- Frame of a Turgo turbine: carries rotor, nozzle and deflector on a concrete plinth, and drops spent water into the pit below.
- Datum: plinth top, midway between the bearings. Shaft axis 480 mm up; hood and bearing caps lift off at that height.
- Bearings: 180 outside, 46 wide, 440 to each side. Covers 250 across close their outer ends.
- Turning: shaft, 115 across where it passes the chambers' walls; runner 606 across; each side, flinger 186 across, 270–300 out; sealing ring 122.8 across, with a collar 132 across, 352 to 366.5 out, and a sealing fin 138.8 × 9, centred 380 out. Nothing may rub.
- Jet axis: 280 up, 22.5° to the runner's plane, under the shaft 200 toward the free end.
- Nozzle flange, 680 along it: spigot 340, sixteen M20 studs on 425, together pulling 150 kN.
- Deflector shaft: 40, square to the jet, 480 along, 170 below; three flanged bushes 44 outside, two with their seats 174 apart astride the jet, the third in the outer end, 260 from the jet; worked from outside; 17 kN.
- 20 a year, from an iron foundry that cannot recover hard tooling.

The rotor must lift straight out, so the housing is split at shaft height and the caps and hood close it from above. It is cast iron, poured into sand packed round a foam pattern, which it burns away: 20 a year cannot pay for hard tooling. It is stress-relieved before milling, and the bearing seats are finished with the caps on.

- The box is 1,000 × 1,280 mm with 16 mm walls, open below for the water. Its foot has eight 33 mm holes for M24 anchors.
- Each nozzle stud pulls 150 / 16 = 9.4 kN. The threads are 32 deep in a 51 mm flange, so the holes stay blind.
- The deflector's inner bearing boss stands on an arm from the nozzle port, the outer one in the wall.
- Chambers of 208 mm leave 11 mm round the flingers and drain through 24 mm holes.
- A 140 × 12 groove clears each sealing fin by 0.6 mm radially and 1.5 mm on each side.

The part in CadQuery (millimetres):

```python
"""Base."""

import math
import cadquery as cq


def sin(angle):
    return math.sin(math.radians(angle))


def cos(angle):
    return math.cos(math.radians(angle))


def tan(angle):
    return math.tan(math.radians(angle))


def on_circle(d, count, start=0):
    return [(d / 2 * cos(start + 360 * k / count), d / 2 * sin(start + 360 * k / count)) for k in range(count)]


def corners(x, y):
    return [(-x, -y), (x, -y), (x, y), (-x, y)]


JET_ANGLE = 22.5
PITCH_D = 400
SHAFT_Z = 570
JET_Z = SHAFT_Z - PITCH_D / 2
JET_X = 200
FOOT_Z = 90  # height of the plinth's top above the turbine's water inlet, from which SHAFT_Z and JET_Z are counted
SIDES = (-1, 1)
BLEND_R = 12
ROUND_R = 8
SMALL_BLEND_R = 6
EDGE_R = 5
WALL, RIB_T = 16, 14
FOOT_W, FOOT_L, FOOT_T, FOOT_R = 1220, 1520, 20, 230
BOX_W, BOX_L, BOX_R, BOX_EDGE_R, BOX_DRAFT = 1000, 1280, 80, 50, 2.5
DECK_H = 460
SPLIT_H = SHAFT_Z - FOOT_Z
ANCHORS = corners(240, 692) + corners(548, 260)
ANCHOR_BOSS_D, ANCHOR_BOSS_H, ANCHOR_BOSS_L, ANCHOR_BOSS_LEAN, ANCHOR_HOLE = 106, 32, 44, 25, 33  # for M24 foundation bolts
PLINTH_OUT, PLINTH_H, PLINTH_LEAN = 11, 50, 18
PEDESTAL_L, PEDESTAL_FLARE, PEDESTAL_R = 356, 34, 12
STUD_BOSS_D, STUD_BOSS_H, GUTTER_D = 48, 54, 138
RIB_FOOT_H, END_RIBS = 250, [(-138, -1), (-138, 1), (138, 1)]  # x and end; the port takes the place of the fourth
PORT_S, PORT_D, PORT_BORE, PORT_T, PORT_DEPTH, PORT_WALL, PORT_BLEND_R = 680, 480, 340, 51, 130, 18, 30
PORT_FLARE = [(0, 200), (150, 200), (182, 400, 400), (PORT_D / 2, 560, 150)]
PORT_THROAT = [(0, 190), (132, 190), (165, 402), (PORT_D / 2 - PORT_WALL, 564, 60)]
PORT_STUDS, STUD_DEPTH = on_circle(425, 16, 11.25), 32
HOOD_R = 405
HOOD_W = 564
HOOD_EDGE_R = 105
HOOD_WALL = 14
RIM_W = 646
RIM_L = 920
RIM_R = 100
HOOD_BOLTS, HOOD_BOLT_DEPTH = corners(138, 434) + corners(302, 350) + corners(304, 185), 23
HOOD_DOWELS, DOWEL_D, DOWEL_DEPTH = [(0, -434), (0, 434)], 12, 30
SPLASH_D, SPLASH_IN_X, SPLASH_WALL, SPLASH_BORE, DRAIN_D = 236, 246, 14, 119, 24  # flinger chambers
BEARING_X = 440
BEARING_D = 180
BEARING_W = 46
HOUSING_D = 250
HOUSING_W = 144
SHOULDER_BORE = BEARING_D - 16
LOCATING_RING_W = 10
PEDESTAL_H = SPLIT_H - HOUSING_D / 2 - 5  # where the cover's seat begins
CAP_STUDS = corners(35, 152)
CAP_DOWELS = [(0, -160), (0, 160)]
COVER_SCREWS, COVER_SCREW_DEPTH = on_circle(220, 8, 22.5), 22
SEAL_W, INNER_SEAL_D, INNER_SEAL_X, LABYRINTH_BORE = 12, 140, 374, 124  # the labyrinth's groove and lands; nothing rubs on the shaft
SEAL_AT = INNER_SEAL_X - BEARING_X
HOUSING_BORES = [(BEARING_D, HOUSING_W / 2, -BEARING_W / 2 - LOCATING_RING_W), (SHOULDER_BORE, HOUSING_W / 2, SEAL_AT + SEAL_W + 6),
                 (LABYRINTH_BORE, HOUSING_W / 2, -HOUSING_W / 2), (INNER_SEAL_D, SEAL_AT + SEAL_W, SEAL_AT)]  # seat, grease room, the labyrinth's lands and groove
FLINGER_X = 270
FLINGER_W = 30
SPLASH_DRAINS = [(side * (FLINGER_X + FLINGER_W / 2), 0) for side in SIDES]
GUTTER_DRAINS, GUTTER_DRAIN_D = [(side * (RIM_W / 2 + 20), 0) for side in SIDES], 12
PIVOT_S = 480
PIVOT_V = -170
PIVOT_BUSH_D = 44
PIVOT_GAP, PIVOT_OUT, PIVOT_IN = 87, 260, -137  # faces of the base's bosses, from the jet
PIVOT_BOSS_D = 76
PIVOT_ARM, PIVOT_ARM_T = [(0, -32), (0, 32), (-180, 22), (-180, -28)], 42
METRIC = {10: 1.5, 16: 2, 20: 2.5}
CENTRE = [(0, 0)]

# x across the jet to the right, y up, z along the jet's axis from under the shaft out through the nozzle flange
BASE_JET = cq.Plane((JET_X, 0, JET_Z - FOOT_Z), xDir=(cos(JET_ANGLE), sin(JET_ANGLE), 0), normal=(sin(JET_ANGLE), -cos(JET_ANGLE), 0))
BASE_SHAFT = cq.Plane((0, 0, SPLIT_H), xDir=(0, 1, 0), normal=(1, 0, 0))
BASE_PIVOT = cq.Plane(BASE_JET.toWorldCoords((0, PIVOT_V, PIVOT_S)), xDir=BASE_JET.zDir * -1, normal=BASE_JET.xDir)
BASE_HOUSINGS = [cq.Plane((side * BEARING_X, 0, SPLIT_H), xDir=(0, side, 0), normal=(side, 0, 0)) for side in SIDES]
BASE_STUDS, BASE_DOWELS = ([(side * BEARING_X + x, y) for side in SIDES for x, y in places] for places in (CAP_STUDS, CAP_DOWELS))


def outline(points):
    """A face with corners (x, y) or (x, y, fillet)."""
    flat = [p[:2] for p in points]
    face = cq.Sketch().polygon([*flat, flat[0]])
    for point in points:
        if len(point) == 3:
            face = face.vertices(cq.selectors.NearestToPointSelector((*point[:2], 0))).fillet(point[2]).reset()
    return face


def turned(profile, at):
    """Revolves corners (radius, z) or (radius, z, fillet) about the plane's z."""
    half = cq.Workplane(cq.Plane(at.origin, xDir=at.xDir, normal=at.yDir * -1))
    return half.placeSketch(outline(profile)).revolve(360, (0, 0, 0), (0, 1, 0))


def mirrored(half):
    """The corners of an outline that is symmetric about its y axis."""
    return half + [(-x, *rest) for x, *rest in half[::-1]]


def plate(points, z0, z1, at="XY"):
    return cq.Workplane(at).workplane(offset=z0).placeSketch(outline(points)).extrude(z1 - z0)


def block(x0, x1, y0, y1, z0, z1, r=0):
    return plate([(x, y, r) if r else (x, y) for x, y in ((x0, y0), (x1, y0), (x1, y1), (x0, y1))], z0, z1)


def boss(d, z0, z1, places=CENTRE, at="XY"):
    return cq.Workplane(at).workplane(offset=z0).pushPoints(places).circle(d / 2).extrude(z1 - z0)


def bore(body, d, z0, z1, places=CENTRE, at="XY"):
    return body.cut(boss(d, z0, z1, places, at))


def tapped(body, m, face, depth, places=CENTRE, at="XY"):
    """Threads from the face, along z by depth; the drill runs three pitches further."""
    pitch = METRIC[m]
    body = bore(body, m, face, face + depth, places, at)
    return bore(body, m - pitch, face, face + depth + math.copysign(3 * pitch, depth), places, at)


def blend(casting, part, r=BLEND_R):
    """Adds a part and fillets the seam that it makes."""
    old = cq.Compound.makeCompound(casting.edges().vals() + part.edges().vals())

    def on_seam(edge):
        points = [cq.Vertex.makeVertex(*edge.positionAt(t).toTuple()) for t in (0.3, 0.6)]
        return any(point.distance(old) > 0.01 for point in points)

    return casting.union(part).edges().filter(on_seam).fillet(r)


def tapered_box(w, length, r, h, draft, edge_r=0):
    box = cq.Workplane("XY").rect(w, length).extrude(h, taper=draft).edges("not(<Z or >Z)").fillet(r)
    if edge_r:
        box = box.faces(">Z").edges().fillet(edge_r)
    return box


def pedestals():
    inner, outer = BEARING_X - HOUSING_W / 2, BEARING_X + HOUSING_W / 2
    profile = [(inner, 0), (outer + PEDESTAL_FLARE, 0), (outer, PEDESTAL_H), (outer, SPLIT_H), (inner, SPLIT_H)]
    return (
        plate(profile, -PEDESTAL_L / 2, PEDESTAL_L / 2, "XZ")
        .edges()
        .filter(lambda e: 1 < e.Center().z < SPLIT_H - 1 and abs(e.Center().y) > 1)
        .fillet(PEDESTAL_R)
        .mirror("YZ", union=True)
    )


def anchor_boss():
    d = ANCHOR_BOSS_D
    ground = block(-d, d, -d, d, 0, FOOT_T)
    slot = (
        cq.Workplane("XY", origin=(-ANCHOR_BOSS_L / 2, 0, FOOT_T))
        .slot2D(ANCHOR_BOSS_L + d, d)
        .extrude(ANCHOR_BOSS_H - FOOT_T, taper=ANCHOR_BOSS_LEAN)
    )
    return (
        ground.union(slot)
        .edges(cq.selectors.BoxSelector((1 - d, 1 - d, FOOT_T - 1), (d - 1, d - 1, FOOT_T + 1)))
        .fillet(SMALL_BLEND_R)
        .faces(">Z").edges().fillet(EDGE_R)
        .cut(ground)
    )


def base_foot():
    wide, long = (size + 2 * PLINTH_OUT for size in (2 * (BEARING_X + PEDESTAL_FLARE) + HOUSING_W, PEDESTAL_L))
    plinth = blend(
        tapered_box(BOX_W + 2 * PLINTH_OUT, BOX_L + 2 * PLINTH_OUT, BOX_R + EDGE_R, PLINTH_H, PLINTH_LEAN),
        tapered_box(wide, long, PEDESTAL_R + EDGE_R, PLINTH_H, PLINTH_LEAN),
        BLEND_R + EDGE_R,
    )
    flange = block(-FOOT_W / 2, FOOT_W / 2, -FOOT_L / 2, FOOT_L / 2, 0, FOOT_T, r=FOOT_R).faces(">Z").edges().fillet(EDGE_R)
    foot = blend(plinth, flange)
    pad = anchor_boss()
    for x, y in ANCHORS:
        angle = math.copysign(90, y) if abs(y) > BOX_L / 2 else 90 - math.copysign(90, x)
        foot = foot.union(pad.rotate((0, 0, 0), (0, 0, 1), angle).translate((x, y, 0)))
    return foot


def base_ribs():
    """Brackets from the walls to the deck, beside the pedestals and under the ends of the hood's rim."""
    def bracket(wall, edge, side):
        low, high = (wall - WALL / 2 - z * tan(BOX_DRAFT) for z in (RIB_FOOT_H, DECK_H))
        return [(side * low, RIB_FOOT_H), (side * high, DECK_H - WALL / 2, BOX_EDGE_R - WALL / 2), (side * edge, DECK_H - WALL / 2)]

    ribs = cq.Workplane("XY")
    for side, y in corners(1, (PEDESTAL_L + RIB_T) / 2):
        ribs = ribs.union(plate(bracket(BOX_W / 2, HOOD_W / 2, side), y - RIB_T / 2, y + RIB_T / 2, "XZ"))
    for x, side in END_RIBS:
        ribs = ribs.union(plate(bracket(BOX_L / 2, HOOD_R, side), x - RIB_T / 2, x + RIB_T / 2, "YZ"))
    return ribs


def base_troughs():
    """The lower halves of the flinger chambers and bearing housings, and the gutter between them."""
    inner, outer = BEARING_X - HOUSING_W / 2, BEARING_X + HOUSING_W / 2
    profile = [(0, SPLASH_IN_X), (SPLASH_D / 2, SPLASH_IN_X, BLEND_R), (SPLASH_D / 2, RIM_W / 2, BLEND_R), (GUTTER_D / 2 + WALL, RIM_W / 2, SMALL_BLEND_R),
               (GUTTER_D / 2 + WALL, inner, SMALL_BLEND_R), (HOUSING_D / 2, inner, ROUND_R), (HOUSING_D / 2, outer), (0, outer)]
    return (
        turned(profile, BASE_SHAFT)
        .cut(block(RIM_W / 2, inner, -PEDESTAL_L / 2, PEDESTAL_L / 2, DECK_H, SPLIT_H + HOUSING_D))
        .cut(block(0, 2 * outer, -PEDESTAL_L / 2, PEDESTAL_L / 2, SPLIT_H, SPLIT_H + HOUSING_D))
        .mirror("YZ", union=True)
        .union(boss(STUD_BOSS_D, SPLIT_H - STUD_BOSS_H, DECK_H, BASE_STUDS))
    )


def base_casting():
    outer, throat, beyond = BEARING_X + HOUSING_W / 2 - WALL, PORT_D / 2 - PORT_WALL, PORT_S + PORT_DEPTH
    niche = [(outer + PEDESTAL_FLARE, 0), (outer, PEDESTAL_H, BLEND_R)]
    arm = (PIVOT_IN - PIVOT_GAP) / 2
    base = tapered_box(BOX_W, BOX_L, BOX_R, DECK_H, BOX_DRAFT, BOX_EDGE_R)
    # Nozzle port, and the outer boss of the deflector's shaft
    base = blend(base, turned([*PORT_FLARE, (PORT_D / 2, beyond), (0, beyond)], BASE_JET), PORT_BLEND_R)
    base = blend(base, boss(PIVOT_BOSS_D, PIVOT_GAP, PIVOT_OUT, at=BASE_PIVOT), SMALL_BLEND_R)
    # Bearing pedestals, hood rim and foot
    base = blend(base, pedestals())
    base = blend(base, block(-RIM_W / 2, RIM_W / 2, -RIM_L / 2, RIM_L / 2, DECK_H - WALL, SPLIT_H, r=RIM_R))
    base = bore(base, PORT_D + 2 * PORT_BLEND_R, PORT_S, beyond, at=BASE_JET)
    base = base.union(base_foot())
    # The pit, open to the tailrace
    base = base.cut(tapered_box(BOX_W - 2 * WALL, BOX_L - 2 * WALL, BOX_R - WALL, DECK_H - WALL, BOX_DRAFT, BOX_EDGE_R - WALL))
    base = base.cut(plate(mirrored(niche), WALL - PEDESTAL_L / 2, PEDESTAL_L / 2 - WALL, "XZ"))
    base = base.union(boss(PORT_D - BLEND_R, PORT_S - PORT_T, PORT_S, at=BASE_JET))
    base = base.cut(turned([*PORT_THROAT, (throat, PORT_S - PORT_T, BLEND_R), (0, PORT_S - PORT_T)], BASE_JET))
    base = base.cut(block(HOOD_WALL - HOOD_W / 2, HOOD_W / 2 - HOOD_WALL, HOOD_WALL - HOOD_R, HOOD_R - HOOD_WALL,
                          DECK_H - 2 * WALL, SPLIT_H, r=HOOD_EDGE_R - HOOD_WALL))
    base = base.union(base_ribs()).union(base_troughs())
    for side in SIDES:
        base = bore(base, GUTTER_D, side * RIM_W / 2, side * (BEARING_X - HOUSING_W / 2), at=BASE_SHAFT)
        base = bore(base, SPLASH_D - 2 * SPLASH_WALL, side * (SPLASH_IN_X + SPLASH_WALL), side * (RIM_W / 2 - SPLASH_WALL), at=BASE_SHAFT)
    # Bosses of the deflector's shaft, the inner one on an arm from the port
    return (
        base.union(boss(PIVOT_BOSS_D, PIVOT_GAP, PIVOT_OUT, at=BASE_PIVOT))
        .union(boss(PIVOT_BOSS_D, PIVOT_IN, -PIVOT_GAP, at=BASE_PIVOT))
        .union(plate(PIVOT_ARM, arm - PIVOT_ARM_T / 2, arm + PIVOT_ARM_T / 2, BASE_PIVOT))
    )


base = base_casting()
for housing in BASE_HOUSINGS:
    for d, z0, z1 in HOUSING_BORES:
        base = bore(base, d, z0, z1, at=housing)
    base = tapped(base, 10, HOUSING_W / 2, -COVER_SCREW_DEPTH, COVER_SCREWS[4:], housing)
base = bore(base, SPLASH_BORE, -RIM_W / 2, RIM_W / 2, at=BASE_SHAFT)
base = bore(base, DRAIN_D, SPLIT_H - SPLASH_D / 2 - 2, SPLIT_H, SPLASH_DRAINS)
base = bore(base, GUTTER_DRAIN_D, SPLIT_H - SPLASH_D / 2, SPLIT_H, GUTTER_DRAINS)
base = tapped(base, 20, SPLIT_H, -STUD_DEPTH, BASE_STUDS)  # before the studs, these take the eye bolts that lift it
base = tapped(base, 16, SPLIT_H, -HOOD_BOLT_DEPTH, HOOD_BOLTS)
base = bore(base, DOWEL_D, SPLIT_H - DOWEL_DEPTH, SPLIT_H, BASE_DOWELS + HOOD_DOWELS)
base = bore(base, ANCHOR_HOLE, 0, ANCHOR_BOSS_H, ANCHORS)
base = bore(base, PIVOT_BUSH_D, PIVOT_IN, PIVOT_OUT, at=BASE_PIVOT)
base = bore(base, PORT_BORE, PORT_S - PORT_DEPTH, PORT_S, at=BASE_JET)
base = tapped(base, 20, PORT_S, -STUD_DEPTH, PORT_STUDS, BASE_JET)

result = base
```
